- Turns the rotor shaft of a small drone from a motor that lies at right angles to it. Heights are from the arm's underside.
- Shaft: 1.5 mm steel, with a knurl 0.1 mm over that diameter where this part sits.
- Motor pinion: 9 teeth, module 0.3, 20°, profile shift 0.35, tip radius 1.71 mm. Its axis is at 6 mm, and it spans 5.6 to 8.6 mm from the shaft's axis. The reduction is 5.33.
- The lower bush's flange ends at 3.7 mm. The upper bush starts at 10.3 mm and must take the rotor's 0.43 N upward pull through this part.
- Free radius 8.3 mm above 6.5 mm height.
- 5 mN m at most, 8,000 rpm, dry running.
- 800,000 a year.

A reduction of 5.33 from 9 teeth gives 48. The gear has to lie above the pinion: below it, teeth and web would reach down to 3.3 mm, into the lower bush's flange.

I mould it in acetal, which runs dry, with teeth and bore formed by one insert so that they run true. The teeth lie between 7.0 and 7.95 mm radius. Their flanks lean from about 15° inside to 32° outside, as the pinion's involute requires; inside 6.8 mm no working flank would exist. Backlash is 0.1 mm. The peak load is small, 5 / 7.2 = 0.7 N.

The web is 0.85 mm thick, with four 3 mm holes. The hub is 6.3 mm long for a firm grip on the knurl, with a 1.46 mm bore. Its top ends 0.02 mm under the upper bush and passes the rotor's pull to it.

The model, in build123d:

```python
"""Crown gear."""

import math
from build123d import *

POD_H = 13.2
POD_DISH = 0.6
MOTOR_Z = 6
MODULE, PINION_TEETH, CROWN_TEETH, PINION_SHIFT, BACKLASH = 0.3, 9, 48, 0.35, 0.1
RATIO = CROWN_TEETH / PINION_TEETH
CROWN_R = (7, 7.95)
CROWN_TIP = 1.2
CROWN_ROOT = 1.85
CROWN_WEB = 0.85
SHAFT_D = 1.5
PRESS = 0.04
BUSH_LENGTH = 2.3
BUSH_SEATS = (3.3, POD_H - POD_DISH)
END_FLOAT = (0.02, 0.03)  # under and over the bush
GEAR_HUB_Z = (4, BUSH_SEATS[1] - BUSH_LENGTH - END_FLOAT[0])


def both_sides(half):
    """A closed outline from its half on the positive side."""
    return [*half, *((-p[0], *p[1:]) for p in reversed(half) if p[0])]


def involute(angle):
    return math.tan(angle) - angle


def pinion_half_angle(r):
    """Half the angle that a tooth of the pinion takes up at the radius r."""
    pressure, pitch_r = math.radians(20), MODULE * PINION_TEETH / 2
    thick = MODULE * (math.pi / 2 + 2 * PINION_SHIFT * math.tan(pressure))
    return thick / (2 * pitch_r) + involute(pressure) - involute(math.acos(min(pitch_r * math.cos(pressure) / r, 1)))


def crown_section(r):
    """A tooth of the crown gear across the radius r: the rack that the pinion rolls on there."""
    rolling = r / RATIO
    slope = math.tan(math.acos(MODULE * PINION_TEETH / 2 * math.cos(math.radians(20)) / rolling))
    half = rolling * (math.pi / PINION_TEETH - pinion_half_angle(rolling)) - BACKLASH / 2
    corners = [(half + (z - rolling) * slope, MOTOR_Z + z) for z in (CROWN_TIP, CROWN_ROOT - 0.1)]
    corners.append((corners[-1][0], MOTOR_Z + CROWN_ROOT + 0.1))
    return Wire.make_polygon([(r, y, z) for y, z in both_sides(corners)])


(low, high), under = GEAR_HUB_Z, MOTOR_Z + CROWN_ROOT
with BuildPart() as gear:
    with BuildSketch(Plane.XZ):
        bore, rim = (SHAFT_D - PRESS) / 2, CROWN_R[1] + 0.05
        Polygon((bore + 0.2, low), (1.65, low), (1.72, under), (rim, under), (rim, under + CROWN_WEB), (1.7, under + CROWN_WEB), (1.65, high),
                (bore + 0.2, high), (bore, high - 0.3), (bore, low + 0.3), align=None)
    revolve(axis=Axis.Z)
    tooth = Solid.make_loft([crown_section(r) for r in CROWN_R], ruled=True)
    with PolarLocations(0, CROWN_TEETH, 180 / CROWN_TEETH):
        add(tooth)
    with PolarLocations(4.3, 4, 45):
        Cylinder(1.5, 2 * high, mode=Mode.SUBTRACT)

result = gear.part
```
